A 90° pallet conveyor curve needs a beam under its outer exit side, between the side beam and an overhanging belt head. Heights are from the beam's underside, lengths from the head end.

- Span: 210 mm. Neighbours lie against both sides, 22.5 mm from the centre line; a guide rests on top at 90 mm.
- Head: two M8 screws on the centre line at 22.5 and 52.5 mm, reaching 15 mm in, each in a 10 mm dowel sleeve that enters 3 mm. The head bears up to 67 mm high.
- Side beam: two M8 screws at 22.5 and 67.5 mm, reaching 19 mm in.
- M8 slot nuts, 10 mm system: inner side at 22.5 mm high (25.5, 118.5 and 186 along) and 67.5 high (22 and 72); outer side at 67.5 high (15); underside (17). Accessories may go anywhere.
- Load: 260 N upward on the head, 155 mm out.
- 600 a year, indoors.

Nuts are wanted on three sides and accessories anywhere, so the slots should run the full length. That makes it an extrusion, in 6063-T6, sawn to 210 mm and anodised. The section is 45 by 90 mm, with two T-slots in each side and one above and below. Closed chambers with walls of about 2 mm keep it light.

The end screws sit on the centre line, so I run 6.8 mm ports through the section there. That is the tapping size for M8: the ends are tapped 22 mm deep without drilling. At the head end, two ports are opened to 10 mm for 3 mm, to seat the sleeves.

The head's load tips it about its top edge. The lower screw then pulls 260 × 155 × 44.5/(44.5² + 14.5²) = 820 N. It has 12 mm of thread behind the sleeve, so the thread's shear is only about 5 MPa.

The part in CadQuery (millimetres):

```python
"""Front beam. y is the height above its underside; z runs from the side beam, at 0, to the head end, at 210."""

import math

import cadquery as cq

TRACK = 240
BEAM_W = 45
BEAM_H = 90
BEAM_R = 1.5
BEAM_WALL = 2
FRAME = TRACK + 15
DECK = FRAME - BEAM_W
SLOT_W, SLOT_LIP, SLOT_ROOM, SLOT_DEPTH, SLOT_BEVEL = 10.2, 6, 20, 12.5, 3
SLOT_LEVELS = (22.5, 67.5)
CORE_D, CORE_LEVELS, CORE_TAP = 6.8, (22.5, 52.5), 22  # ports for the heads' M8 screws
PILOT_D = 10
PILOT_L = 6
SCORE_LEVEL, SCORE_DEPTH = 37, 0.5


def symmetric(*half):
    """A polygon from its right half."""
    return cq.Workplane("XY").polyline([*half, *[(-x, y) for x, y in reversed(half)]]).close()


def slot():
    """A T-slot that opens at y = 0 and runs in along +y."""
    mouth, room = SLOT_W / 2, SLOT_ROOM / 2
    return symmetric(
        (mouth, 0), (mouth, SLOT_LIP), (room, SLOT_LIP), (room, SLOT_DEPTH - SLOT_BEVEL), (room - SLOT_BEVEL, SLOT_DEPTH)
    ).extrude(DECK)


def corner_voids():
    size = (BEAM_W - SLOT_ROOM) / 2 - 2 * BEAM_WALL
    inset = 2 * BEAM_WALL + size
    return (
        cq.Workplane("XY", origin=(0, BEAM_H / 2, 0))
        .rarray(BEAM_W - inset, BEAM_H - inset, 2, 2)
        .rect(size, size)
        .extrude(DECK)
        .edges("|Z")
        .fillet(1)
    )


def chamber():
    """The right chamber, which bends around the walls of the cores."""
    half, wall, (low, high) = BEAM_W / 2, BEAM_WALL, SLOT_LEVELS
    floor, ceiling, neck = low + SLOT_ROOM / 2 + wall, high - SLOT_ROOM / 2 - wall, half - SLOT_DEPTH - wall
    bottom, top = floor - 3 * wall, ceiling + 3 * wall
    lower, upper = CORE_LEVELS
    radius = PILOT_D / 2 + wall
    side = wall / 2
    rise = math.sqrt(radius**2 - side**2)
    corner = math.sqrt(radius**2 - (bottom - lower) ** 2)
    middle = (side + corner) / 2
    return (
        cq.Workplane("XY")
        .moveTo(side, top)
        .lineTo(side, upper + rise)
        .threePointArc((radius, upper), (side, upper - rise))
        .lineTo(side, lower + rise)
        .threePointArc((middle, lower + math.sqrt(radius**2 - middle**2)), (corner, bottom))
        .lineTo(neck - wall, bottom)
        .lineTo(neck + 2 * wall, floor)
        .lineTo(half - wall, floor)
        .lineTo(half - wall, ceiling)
        .lineTo(neck + 2 * wall, ceiling)
        .lineTo(neck - wall, top)
        .close()
        .extrude(DECK)
        .edges("|Z")
        .fillet(0.8)
    )


def bores(levels, diameter, start, length):
    return (
        cq.Workplane("XY", origin=(0, 0, start))
        .pushPoints([(0, level) for level in levels])
        .circle(diameter / 2)
        .extrude(length)
    )


beam = (
    cq.Workplane("XY")
    .box(BEAM_W, BEAM_H, DECK, centered=(True, False, False))
    .edges("|Z")
    .fillet(BEAM_R)
    .cut(chamber())
    .cut(chamber().mirror("YZ"))
)

places = [(0, 0, 0), (0, BEAM_H, 180)]
places += [(side * BEAM_W / 2, level, side * 90) for side in (1, -1) for level in SLOT_LEVELS]
for x, y, turn in places:
    beam = beam.cut(slot().rotate((0, 0, 0), (0, 0, 1), turn).translate((x, y, 0)))

beam = beam.cut(corner_voids())

scores = (
    cq.Workplane("XY")
    .pushPoints([(BEAM_W / 2, SCORE_LEVEL), (-BEAM_W / 2, SCORE_LEVEL)])
    .polygon(4, 2 * SCORE_DEPTH)
    .extrude(DECK)
)

beam = (
    beam.cut(scores)
    .cut(bores((*CORE_LEVELS, SLOT_LEVELS[1]), CORE_D, 0, DECK))
    .cut(bores(CORE_LEVELS, 8, DECK, -CORE_TAP))
    .cut(bores(SLOT_LEVELS, 8, 0, CORE_TAP))
    .cut(bores(CORE_LEVELS, PILOT_D, DECK, -PILOT_L / 2))
)

result = beam
```
